Inside a welded bench frame, this floor carries a 3 kg vibrating feeder that pushes with up to 32 N at 60 to 100 Hz, beside a camera that must stay still. From the frame's front and middle line it fills x 5 to 499, y ±222.5, over cross ribs at x 145, 245 and 365; M4 screws come from above at x 99 and 385, y ±70; x 159 and 187, y ±90; (51, -118), (51, -82), (136, 124) and (136, 176), while the feeder's flat base has 9.5 mm screw heads under it at x 117 and 229, y ±95, and 7.6 mm heads at x 167 and 179, y ±99. Cables and air tubes pass at (470, -208) into a duct, at (335, 12) in a loom with plugs, and one or two together at (36, -66), (70, 150) and (420, -40); 200 a year.

The ribs below give the stiffness, so the floor itself can be thin: 2.5 mm S235, laser-cut flat and welded in round its edge and along the ribs. Everything on it is screwed from above, where the frame is open. Sheet this thin holds too little thread for M4, so twelve 5.4 mm holes take clinch nuts, pressed in from below. Their top stays flush and the feeder's base lies flat.

That base also has screw heads on its underside. Holes of 11 mm clear the 9.5 mm heads and holes of 9 mm the 7.6 mm ones, which saves spacers under a part that vibrates. The cable openings follow what passes them: a 44 x 18 mm slot at the duct, a rounded 36 x 60 mm window for the loom with its plugs, and three 18 mm holes for rubber grommets.

The part in build123d (millimetres):

```python
"""Deck."""

from build123d import *

FRAME_L = 502
FRAME_W = 455
PLATE_T = 5
DECK_T = 2.5
WALL_T = 3
HALF = FRAME_W / 2
INNER = HALF - PLATE_T
REAR_X = FRAME_L - WALL_T
DUCT_HOLE = (470, 209)
FEEDER_X = 173
COIL_SPOTS = [(x * 56, y * 95) for x in (-1, 1) for y in (-1, 1)]
BASE_HOLES = [(x, y) for x in (-14, 14) for y in (-90, 90)]
PILLAR_SPOTS = [(x * 6, y * 99) for x in (-1, 1) for y in (-1, 1)]
LOOM_HOLE_AT, LOOM_HOLE = (335, 12), (36, 60)  # in the deck
BODY_X = 84
BODY_END = 400
BODY_SCREWS = [(x, y) for x in (BODY_X + 15, BODY_END - 15) for y in (-70, 70)]
LIGHT_AT = (104, 150)
STAND_FEET = [(32, -26), (32, 26)]
REGULATOR_Y = -100
REGULATOR_FEET = [(51, -18), (51, 18)]
DECK_HOLE, AIR_HOLE, LIGHT_HOLE, VIBRATOR_HOLE = 18, (36, -66), (70, 150), (420, -40)  # in the deck
CLINCH = {3: (4.2, 6.3, 1.5), 4: (5.4, 7.9, 2), 5: (6.4, 8.7, 2)}  # shank, body, height
CENTRE = [(0, 0)]


def level(z):
    return Plane.XY.offset(z)


def shifted(spots, x, y):
    return [(a + x, b + y) for a, b in spots]


def drill(face, d, depth, spots=CENTRE):
    with Locations(face), Locations(*spots):
        Cylinder(d / 2, depth, align=(Align.CENTER, Align.CENTER, Align.MAX), mode=Mode.SUBTRACT)


DECK_NUTS = BODY_SCREWS + shifted(BASE_HOLES, FEEDER_X, 0) + shifted(REGULATOR_FEET, 0, REGULATOR_Y) + shifted(STAND_FEET, *LIGHT_AT)

with BuildPart() as deck:
    with BuildSketch():
        with Locations((PLATE_T, -INNER)):
            Rectangle(REAR_X - PLATE_T, 2 * INNER, align=Align.MIN)
        with Locations((DUCT_HOLE[0], 1 - DUCT_HOLE[1])):
            SlotOverall(44, 18, mode=Mode.SUBTRACT)
        with Locations(LOOM_HOLE_AT):
            RectangleRounded(*LOOM_HOLE, 10, mode=Mode.SUBTRACT)
        with Locations(AIR_HOLE, LIGHT_HOLE, VIBRATOR_HOLE):
            Circle(DECK_HOLE / 2, mode=Mode.SUBTRACT)
    extrude(amount=DECK_T)
    top = level(DECK_T)
    drill(top, CLINCH[4][0], DECK_T, DECK_NUTS)
    drill(top, 11, DECK_T, shifted(COIL_SPOTS, FEEDER_X, 0))  # clears the heads of the coils' screws
    drill(top, 9, DECK_T, shifted(PILLAR_SPOTS, FEEDER_X, 0))  # and of the pillars'

result = deck.part
```
